- This conductor joins two halves of a resistor element in series. It is welded to one tab on each half.
- Datum: midway between two parallel ceramic tubes, at their end face.
- Tabs: stainless, 0.5 mm thick, flat and in one plane. Each is 3.2 mm wide, centred 9.8 mm either side of the datum, and spans 0.8 to 4 mm beyond the end face.
- A ceramic block lies 2.6 mm above the tabs' upper face; leave 2 mm for cement between them.
- Do not reach past the tabs' outer edges or ends, since earthed metal lies beyond.
- Current: 7.85 A for 0.4 s, every 100 s.
- Surroundings: cement, 160 °C steady, beside wire that peaks near 560 °C.
- 20,000 a year.

Soft solder has too little margin beside wire this hot, so the joint is spot-welded. Nickel strip welds well to stainless tabs and does not scale at 160 °C.

The part is a plain blank, 22.8 x 3.5 x 0.5 mm. Its length ends flush with the tabs' outer edges: 2 x (9.8 + 1.6) mm. Its width covers each tab from 0.5 mm beyond the tubes to the tab's end, so the whole tab is available for the weld.

At 0.5 mm thick it leaves 2.1 mm of cement below the ceramic block. The section of 1.75 mm² carries 4.5 A/mm², which heats it by less than 1 K in a pulse. The corners have a 0.3 mm radius.

CAD program (CadQuery, mm):

```python
"""Link. The origin is the centre of its underside, on the tabs' upper face, 2.25 mm beyond the tubes' end face; x points away from the tubes."""

import cadquery as cq

CORE_Y = 9.8
BAND_TAIL = 1.6
STRIP_R = 0.3
LINK_L, LINK_W, LINK_T = 2 * (CORE_Y + BAND_TAIL), 3.5, 0.5


def make_link():
    return (
        cq.Workplane("XY")
        .rect(LINK_W, LINK_L)
        .extrude(LINK_T)
        .edges("|Z")
        .fillet(STRIP_R)
    )


result = make_link()
```
